We need the passage that carries gas round the corner of a 90 degree vacuum elbow, 2,000 a year. Take the point where the two flange axes cross as datum. On each axis a stainless flange has its back at 76 mm. A socket 63.8 mm across runs from there to a lip at 81.7 mm, and the lip's bore is 60.3 mm. Your part must sit square on both lips, flush with their bores, and will be welded to them from inside.

Clamps need the space outside an 80 mm circle kept clear for 20 mm behind each flange back, measured toward the datum.

It sees 1 bar from outside under vacuum, up to 1.5 bar from inside, and bakes at 150 °C. Powder is brushed out through the ends, so the inside must be smooth. Washing and salt traces from hands must not pit it.

The lips call for a 60.3 mm bore and the sockets for a close fit, so stock tube of 63.5 × 1.6 mm suits both, with 0.3 mm of play. I use 316L, which resists salt pitting and welds well to the flanges.

One smooth curve leaves no crease for powder. Its centre-line radius is 76 mm, the largest that keeps the curve out of the sockets. Beyond it, 5.7 mm of straight tube at each end fills the socket. On the inside of the curve, the clamps keep 25 mm of clear depth.

That radius is only 1.2 diameters, so annealed tube is pushed cold through a closed die over a mandrel, which keeps the wall from wrinkling. The ends are left long, then milled back square to meet the lips. The tube is polished before assembly.

The outer wall thins to about 1.1 mm. At 1.5 bar it carries 0.15 × 30.15 / 1.1 = 4 MPa, far below yield.

The part in OpenSCAD (millimetres):

```openscad
// Bend. The tube runs about the z axis, from +x to +y.
// The origin is the centre of the curve; the datum, where the flange axes cross, is at (76, 76, 0).

$fn = 144;

TUBE_D = 63.5;
WALL = 1.6;
BORE_D = TUBE_D - 2 * WALL;
BEND_R = 76;  // the curve begins at the flange's back, so only straight tube sits in the socket
BEND_ANGLE = 90;
AXIS_TO_FACE = 88;
RECESS_DEPTH = 4.5;
LIP = 1.8;  // stops the tube and melts into the weld
SEAT = RECESS_DEPTH + LIP;  // from the sealing face to the tube's end
STRAIGHT = AXIS_TO_FACE - BEND_R - SEAT;  // at each end of the bend, inside the socket

module section() {
    translate([BEND_R, 0])
        difference() {
            circle(d = TUBE_D);
            circle(d = BORE_D);
        }
}

module bend() {
    union() {
        // lead
        rotate([90, 0, 0])
            linear_extrude(height = STRAIGHT)
                section();

        // arc
        rotate_extrude(angle = BEND_ANGLE)
            section();

        // straight end after the arc
        rotate([0, 0, BEND_ANGLE])
            rotate([90, 0, 0])
                translate([0, 0, -STRAIGHT])
                    linear_extrude(height = STRAIGHT)
                        section();
    }
}

bend();
```
